Design the long body that holds the cartridge in a drill-driven sealant gun. Cartridges are 50 mm across and 216 mm long, and drop in from above. Measured forward from the gearbox's front face, the front ring begins at 242 mm. Its hoop overlaps the body by 3 mm there, from 7.7 mm above the plunger's axis upward. Two 6 mm tie rods run the whole length, level with the axis and 31 mm to each side. They carry the thrust, and squeeze the body endwise with about 0.4 kN each. The gearbox's face is an arch of 28 mm radius whose sides lean in 11 degrees downward. Flush with it, a round boss 14 mm across surrounds each tie rod and takes the squeeze. An open shaft bearing with a 6 mm bore, 56.25 mm below the axis, needs covering. Two screw heads 6.6 mm across, 69 mm below, must stay reachable. The user's free hand holds the gun here, on dusty sites. Yearly need: 20,000, at low cost.

The tie rods take the thrust, so this can be a thin moulding in PA6-GF30. The trough is 51 mm wide inside with a 1.8 mm wall. Its lips stop 7.5 mm above the axis, clear of the hoop, and their inner faces lean outward by 1 degree so that the part leaves the mould and the cartridge drops in.

Closed sleeves for the tie rods would need two core pins 242 mm long, which would bend. Instead, the 6.4 mm channels open upward in three windows and downward elsewhere. The two mould halves form them by turns in a straight pull, without slides.

At the rear, a hollow gusset with 2 mm walls shields the shaft's bearing from the front and from below. It ends 61 mm below the axis, above the screw heads, and its front edge is scalloped for the fingers. The hollow is open to the trough above, and dust settles on its floor, 59 mm below the axis, level with the bottom of the bearing's bore. So a 2 mm wall across the gusset's rear, flush with the gearbox's face, covers the bearing from the floor up to 48 mm below the axis. The upper mould half forms it in the same straight pull. The tie rods pull above the trough's section, so tightening them bows the body, by an estimated 1 mm.

The part in CadQuery (millimetres):

```python
"""Cradle. Z runs rearward along the plunger's axis from the gearbox's front face, Y is up."""

from math import cos, hypot, radians, sin, tan
import cadquery as cq

WALL = 2
DRAFT = 1
BAY_R, TROUGH_R, LIP_H, CRADLE_L = 25.5, 27.3, 7.5, 242
TIE_X = 31
TIE_HOLE = 6.4
SLEEVE_R, COLLARS = 5, [(12.5, 18), (13.5, 7)]  # diameter and length
WINDOWS = [(-250, -230), (-154, -112), (-35, -19)]
SHUT_OFF = 5  # slant of the windows' ends
GUSSET_H = 61
DUST_WALL_Y = -48  # top of the wall that keeps dust off the shaft's bearing
SCALLOPS = [(-47, -12), (-42, -28.5), (-29, -48), (-16, -59)]  # finger rests, as (Z, Y)
CASE_R = 28
CASE_LEAN = 11
TIES = [(-TIE_X, 0), (TIE_X, 0)]

SIDE = "ZY"  # sketches in (Z, Y)


def both_sides(points):
    """An outline that is symmetric about the sketch's Y axis, from its right half."""
    return [*((-x, y) for x, y in points[::-1]), *points]


def case_x(y, inset=0):
    """Half the width of the gear housing at height y."""
    return (CASE_R - inset + y * sin(radians(CASE_LEAN))) / cos(radians(CASE_LEAN))


def arc_middle(a, b, sagitta):
    """The middle of an arc from a to b that bulges to the left."""
    dx, dy = b[0] - a[0], b[1] - a[1]
    k = sagitta / hypot(dx, dy)
    return (a[0] + b[0]) / 2 - k * dy, (a[1] + b[1]) / 2 + k * dx


def gusset_outline():
    return (
        cq.Workplane(SIDE)
        .moveTo(*SCALLOPS[0])
        .threePointArc(arc_middle(SCALLOPS[0], SCALLOPS[1], 1), SCALLOPS[1])
        .threePointArc(arc_middle(SCALLOPS[1], SCALLOPS[2], 3), SCALLOPS[2])
        .lineTo(*SCALLOPS[3])
        .lineTo(0, -GUSSET_H)
        .lineTo(40, -GUSSET_H)
        .lineTo(40, 10)
        .lineTo(SCALLOPS[0][0] - 1, 10)
        .close()
    )


def dust_wall():
    """Closes the gusset's rear in front of the shaft's bearing; it is cut from the hollow, and narrows upward."""
    foot = WALL + (DUST_WALL_Y + GUSSET_H) * tan(radians(DRAFT))
    return (
        cq.Workplane(SIDE)
        .polyline([(-foot, -GUSSET_H), (40, -GUSSET_H), (40, DUST_WALL_Y), (-WALL, DUST_WALL_Y)])
        .close()
        .extrude(CASE_R, both=True)
    )


def cradle_room():
    """The bay and the hollow of the gusset, running on past the cradle's ends."""
    lean = 2 * LIP_H * tan(radians(DRAFT))
    hollow = (
        cq.Workplane("XY", origin=(0, 0, -100))
        .polyline(both_sides([(case_x(-GUSSET_H, WALL), -GUSSET_H), (case_x(-20, WALL), -20), (case_x(-20, WALL) + 1.1, 0)]))
        .close()
        .extrude(140)
        .intersect(gusset_outline().offset2D(-WALL, "intersection").extrude(CASE_R, both=True))
        .cut(dust_wall())
    )
    bay = (
        cq.Workplane("XY", origin=(0, 0, -CRADLE_L - 40))
        .moveTo(-BAY_R, 0)
        .threePointArc((0, -BAY_R), (BAY_R, 0))
        .lineTo(BAY_R + lean, 2 * LIP_H)
        .lineTo(-BAY_R - lean, 2 * LIP_H)
        .close()
        .extrude(CRADLE_L + 80)
    )
    return hollow.union(bay)


def sleeve_zones():
    """Where the sleeves are open upward; between these zones they are open downward."""
    lean = 10 * tan(radians(SHUT_OFF))
    zones = cq.Workplane(SIDE)
    for a, b in WINDOWS:
        zones = zones.polyline([(a + lean, -10), (b - lean, -10), (b + lean, 10), (a - lean, 10)]).close()
    return zones.extrude(2 * TIE_X, both=True)


def sleeve_cores(way):
    """The tie rods' channels, open upward (1) or downward (-1)."""
    r = TIE_HOLE / 2
    mouth = r + 8 * tan(radians(2))
    cores = cq.Workplane("XY", origin=(0, 0, -CRADLE_L - 5))
    for x, _ in TIES:
        cores = (
            cores.moveTo(x - r, 0)
            .threePointArc((x, -way * r), (x + r, 0))
            .lineTo(x + mouth, way * 8)
            .lineTo(x - mouth, way * 8)
            .close()
        )
    cores = cores.extrude(CRADLE_L + 10)
    return cores.intersect(sleeve_zones()) if way > 0 else cores.cut(sleeve_zones())


# gusset
cradle = (
    cq.Workplane("XY")
    .polyline(both_sides([(case_x(-GUSSET_H), -GUSSET_H), (case_x(-8), -8), (TROUGH_R - 0.3, 0)]))
    .close()
    .extrude(-60)
    .intersect(gusset_outline().extrude(CASE_R, both=True))
)

# trough, lips and sleeves
lip = TROUGH_R - LIP_H * tan(radians(DRAFT))
trough = (
    cq.Workplane("XY", origin=(0, 0, -CRADLE_L))
    .moveTo(-TROUGH_R, 0)
    .threePointArc((0, -TROUGH_R), (TROUGH_R, 0))
    .lineTo(lip, LIP_H)
    .lineTo(-lip, LIP_H)
    .close()
    .extrude(CRADLE_L)
)
sleeves = cq.Workplane("XY").pushPoints(TIES).circle(SLEEVE_R).extrude(-CRADLE_L)
cradle = cradle.union(trough).union(sleeves)
for d, length in COLLARS:
    cradle = cradle.union(cq.Workplane("XY").pushPoints(TIES).circle(d / 2).extrude(-length))

cradle = cradle.cut(cradle_room()).cut(sleeve_cores(1)).cut(sleeve_cores(-1))

result = cradle
```
